A push rod swings each arm of a gripper robot through a lever, and this piece joins the lever's end to the rod's ball link. One end sits in an edge clip with a 1.6 mm slot and two 2 mm pins, 8 mm apart. Measured from between the pins, the clip allows 3.3 mm of material behind them and covers 3.2 mm ahead. The ball's M2 screw runs parallel to the pins' row, 12.1 mm ahead of it and 7.1 mm to one side of the slot's middle plane. The seat for the ball is centred 1.5 mm off the clip's middle along that screw. The ball may sit on either face, its centre 4 mm out, and the link's eye around it is 7.2 mm across. The rod pulls or pushes with up to 12 N, and 10,000 pieces are needed a year.

The lug turns a flat clip joint into a cross hole for a screw, which suits one moulding. Acetal is stiff and stands the load's reversals.

A tongue 14 mm wide and 1.6 mm thick fits the clip, with 2.2 mm holes for the pins. It bends by 45° toward the ball and ends short of it, so that the link has room. An ear 2.4 mm thick carries the 2.2 mm screw hole in a round end of 3.5 mm radius. It spreads to a root 6.8 mm long, and its corners with the tongue's end face are rounded to 0.6 mm; those along the tongue's two broad faces stay sharp. A side pin in the mould forms the hole.

The weakest section is the bare tongue just outside the clip, about 11 mm from the ball's screw: 12 × 11 / (14 × 1.6² / 6) = 22 MPa. The ball's offset of 5.2 mm bends the ear at its hole with about 14 MPa. Acetal yields at about 65.

The part in build123d (millimetres):

```python
"""Lever lug. A bent tongue for the lever's clip, with an ear for the ball link; the origin lies between the pegs."""

from collections import namedtuple
from math import acos, atan2, cos, hypot, radians, sin, tan
from build123d import *

MODULE = 16
GRID = MODULE / 2
PLATE_T = 1.6
PLATE_HOLE = 2.2
PLATE_EDGE = 3  # from the outer holes to the edge
M2_CLEAR = 2.2
Clip = namedtuple("Clip", "name bend reach outer inner seat dome foot")
OBTUSE = Clip("Obtuse", 45, 5.3, 9, 8, -1.2, 6.5, 5.3)
LUG_W, LUG_STRAIGHT, LUG_ARM = 14, 5, 10
LUG_EAR_R, LUG_EAR_T, LUG_GAP = 3.5, 2.4, 4.5
LUG_EAR_FOOT, LUG_ROUND = (4.2, 11), 0.6  # the ear spreads to its root between these
LUG_DROP = 1.5  # of the ear from the clip's middle, toward -x


def row(count, pitch):
    return [(k - (count - 1) / 2) * pitch for k in range(count)]


HALF_T = PLATE_T / 2
SLANT = sin(radians(OBTUSE.bend))
PEGS = row(2, GRID)
LUG_PIN = (LUG_STRAIGHT + LUG_ARM * SLANT, LUG_ARM * SLANT)

mitre, wall = HALF_T * tan(radians(OBTUSE.bend / 2)), (LUG_ARM - LUG_GAP) * SLANT

def tangent(foot, way):
    """Where a line from foot touches the ear's round end."""
    y, z = foot[0] - LUG_PIN[0], foot[1] - LUG_PIN[1]
    turn = atan2(z, y) + way * acos(LUG_EAR_R / hypot(y, z))
    return LUG_PIN[0] + LUG_EAR_R * cos(turn), LUG_PIN[1] + LUG_EAR_R * sin(turn)

near, far = (LUG_EAR_FOOT[0], HALF_T), (LUG_EAR_FOOT[1], -HALF_T)
with BuildPart() as lug:
    with BuildSketch(Plane.YZ):
        Polygon((-PLATE_EDGE, -HALF_T), (LUG_STRAIGHT + mitre, -HALF_T), (LUG_STRAIGHT + wall + HALF_T * SLANT, wall - HALF_T * SLANT),
                (LUG_STRAIGHT + wall - HALF_T * SLANT, wall + HALF_T * SLANT), (LUG_STRAIGHT - mitre, HALF_T), (-PLATE_EDGE, HALF_T), align=None)
    extrude(amount=LUG_W / 2, both=True)
    with BuildSketch(Plane.YZ.offset(-LUG_DROP)):
        Polygon(near, (near[0], -HALF_T), far, tangent(far, 1), tangent(near, -1), align=None)
        with Locations(LUG_PIN):
            Circle(LUG_EAR_R)
            Circle(M2_CLEAR / 2, mode=Mode.SUBTRACT)
    extrude(amount=LUG_EAR_T / 2, both=True)
    flanks = lug.edges().filter_by(GeomType.LINE).filter_by(lambda e: abs(abs(e.center().X + LUG_DROP) - LUG_EAR_T / 2) < 1e-6)
    fillet([e for e in flanks if abs(e.length - PLATE_T) < 1e-6 and e.center().Z > HALF_T], LUG_ROUND)
    with Locations(*[(x, 0, 0) for x in PEGS]):
        Cylinder(PLATE_HOLE / 2, 2 * PLATE_T, mode=Mode.SUBTRACT)

result = lug.part
```
